A servo motor needs a part that fixes it to its machine, 30,000 a year. Measured from the machine's face (z = 0, positive toward the motor), it enters an 80 mm bore with a j6 pilot 3 mm high, is 96 mm square and 120 mm over the corners, and is held by four M6 bolts on a 100 mm circle at 45°, put in from behind with 12 mm washers. The motor's front housing meets it at z = 20, with a 73.99 mm dome reaching forward to z = 7.5, a narrower hub to z = 1, four M5 threads 13 mm deep at radius 48 mm and 60, 150, 240 and 330°, and a 3 mm dowel standing 2.5 mm out at radius 46.5 mm, 250°; the joint must pass on 10.5 Nm, 400 N across the shaft 20 mm ahead of the face and 120 N along it, among splashes.

The load is modest. At the joint the side force makes 400 N × 40 mm = 16 Nm, or about 170 N on the worst of four M5 screws. What counts is that the pilot runs true to the shaft. I cast the flange in A356 in a steel die, since its plate is 9 mm thick and its screw columns 20 mm long, and turn pilot and bore in one chucking.

The 74 mm bore centres on the dome. The dowel's 3.3 mm hole only sets the angle.

Corner channels behind the plate let the M6 bolts in, and spot faces leave 8 mm of metal under their washers. The M5 heads sit in counterbores 6.5 mm deep, 1.5 mm below the mounting face, so they never touch the machine. A notch 8 mm wide leads from each counterbore to the edge. It is cut 6.5 mm deep, to the counterbore's floor, since a drain only 1.5 mm deep would leave 5 mm of the counterbore's outer wall standing, about 0.6 mm thick, which the casting's tolerance can break through. The wall that stays on either side of the notch is at least 1.8 mm thick. With the shaft level, the top notch opens upward and its counterbore can still fill, so all four are packed with grease before the motor is mounted. The face stays bare of paint, so that it seats flat.

The model, in CadQuery:

```python
"""Flange."""

from math import cos, radians, sin, tan
import cadquery as cq

FRAME = 96
HALF = FRAME / 2
LAND = 29  # half the width of a side, between two corner channels
CHANNEL_R = 7
DRAFT = 1
STOCK = 1
LEAD = 0.5  # lead-in chamfers
SCREW_R = 48  # circle of the flange screws
FLANGE_SCREW_ANGLE = 60
CLEAR = {3: 3.4, 4: 4.5, 5: 5.5, 6: 6.6}
PILOT_D, PILOT_H = 80, 3
MOUNT_PCD, CORNER_D = 100, 120
FLANGE_FLAT = 20  # half the straight part of each side
RECESS_D = 74
PLATE_Z, FLANGE_Z = 9, 20
SINK_D, SINK_Z = 11, 6.5
DRAIN_W, DRAIN_DEPTH = 8, SINK_Z  # notch from each counterbore out to the edge, down to its floor, so that no thin wall is left
SPOT_D, SPOT_FACE = 12.4, 1  # under the mounting bolts' ISO 7089 washers
PANEL_W, PANEL_X, PANEL_Z = 35, 46.8, 10  # shallow panel on the left and right sides
DOWEL_R = 46.5
DOWEL_ANGLE = 250
DOWEL_SLIP_D = 3.3
DOWEL_SLIP_DEPTH = 3


def polar(r, angle):
    return r * cos(radians(angle)), r * sin(radians(angle))


def circle_of(r, count, start=0):
    return [polar(r, start + k * 360 / count) for k in range(count)]


def slope(angle, length):
    return length * tan(radians(angle))


def level(z):
    return cq.Workplane("XY", origin=(0, 0, z))


def half_section(points):
    """A profile of (radius, z) points, to revolve about the axis."""
    return cq.Workplane("XZ").polyline(points).close()


FLANGE_SCREWS = circle_of(SCREW_R, 4, FLANGE_SCREW_ANGLE)
MOUNT_HOLES = circle_of(MOUNT_PCD / 2, 4, 45)
DOWEL = polar(DOWEL_R, DOWEL_ANGLE)
FLANGE_FACE = [(PILOT_D / 2 - LEAD, -PILOT_H), (PILOT_D / 2, LEAD - PILOT_H), (PILOT_D / 2, 0), (CORNER_D / 2 + 1, 0)]
FLANGE_BORE = [(RECESS_D / 2 + LEAD, FLANGE_Z), (RECESS_D / 2, FLANGE_Z - LEAD), (RECESS_D / 2, -PILOT_H)]


def outside_cut(path, inner_r, beyond_z):
    """What turning takes off an end: the face from inner_r outward, then the path."""
    return half_section([(inner_r, beyond_z), (inner_r, path[0][1]), *path, (path[-1][0], beyond_z)]).revolve()


def inside_cut(path, outer_r, beyond_z):
    """What boring takes out: the face from outer_r inward, then the path."""
    return half_section([(0, beyond_z), (outer_r, beyond_z), (outer_r, path[0][1]), *path, (0, path[-1][1])]).revolve()


def side_panels(z, length):
    """The two side panels, which open toward the seam between flange and front housing."""
    return (
        level(z + length)
        .pushPoints(circle_of(PANEL_X + 3, 2))
        .rect(6 + 2 * slope(DRAFT, length), PANEL_W)
        .extrude(-length, taper=DRAFT)
    )


def flange_casting():
    corner = polar(CORNER_D / 2, 45)
    bore = RECESS_D / 2 - STOCK
    edges = []
    for x, y in ((1, 0), (0, 1), (-1, 0), (0, -1)):
        ends = [
            cq.Vector(x * HALF - y * k * FLANGE_FLAT, y * HALF + x * k * FLANGE_FLAT, -STOCK)
            for k in (-1, 1)
        ]
        edges.append(cq.Edge.makeLine(*ends))
        for k, end in zip((-1, 1), ends):
            tip = cq.Vector((x - y * k) * corner[0], (y + x * k) * corner[1], -STOCK)
            edges.append(cq.Edge.makeTangentArc(end, cq.Vector(-y * k, x * k, 0), tip))
    casting = (
        level(-STOCK)
        .add(cq.Wire.assembleEdges(edges))
        .toPending()
        .extrude(FLANGE_Z + 2 * STOCK, taper=DRAFT)
    )
    # Corner channels
    channels = (
        cq.Sketch()
        .rarray(2 * (LAND + 20), 2 * (LAND + 20), 2, 2)
        .rect(39.4, 39.4)
        .reset()
        .vertices()
        .fillet(CHANNEL_R)
        .reset()
    )
    casting = casting.cut(
        level(FLANGE_Z + STOCK).placeSketch(channels).extrude(PLATE_Z - FLANGE_Z - STOCK, taper=2 * DRAFT)
    )
    casting = casting.cut(side_panels(PANEL_Z, FLANGE_Z + STOCK - PANEL_Z))
    # Pilot ring and bore
    pilot = half_section([(0, -PILOT_H - STOCK), (PILOT_D / 2 + STOCK, -PILOT_H - STOCK), (PILOT_D / 2 + STOCK + 0.1, -STOCK), (0, -STOCK)])
    core = half_section([(0, -PILOT_H - 2), (bore, -PILOT_H - 2), (bore - 0.4, -STOCK), (bore, FLANGE_Z + 2), (0, FLANGE_Z + 2)])
    return casting.union(pilot.revolve()).cut(core.revolve())


underside = cq.Workplane(cq.Plane(origin=(0, 0, 0), xDir=(1, 0, 0), normal=(0, 0, -1)))

flange = (
    flange_casting()
    .cut(outside_cut(FLANGE_FACE, 0, -PILOT_H - 2))
    .cut(inside_cut(FLANGE_BORE, CORNER_D / 2, FLANGE_Z + 2))
    .copyWorkplane(underside)
    .pushPoints([(x, -y) for x, y in MOUNT_HOLES])
    .cskHole(CLEAR[6], CLEAR[6] + 0.6, 90, depth=PLATE_Z + 0.5)
    .pushPoints([(x, -y) for x, y in FLANGE_SCREWS])
    .cboreHole(CLEAR[5], SINK_D, SINK_Z)
)

drain = (
    cq.Workplane("XY")
    .moveTo(*FLANGE_SCREWS[0])
    .box(DRAIN_W, SINK_D, DRAIN_DEPTH, centered=(True, False, False))
)
for k in range(4):
    flange = flange.cut(drain.rotate((0, 0, 0), (0, 0, 1), k * 90))

flange = (
    flange.copyWorkplane(level(FLANGE_Z))
    .pushPoints(MOUNT_HOLES)
    .hole(SPOT_D, FLANGE_Z - PLATE_Z + SPOT_FACE)
    .pushPoints([DOWEL])
    .hole(DOWEL_SLIP_D, DOWEL_SLIP_DEPTH)
)

result = flange
```
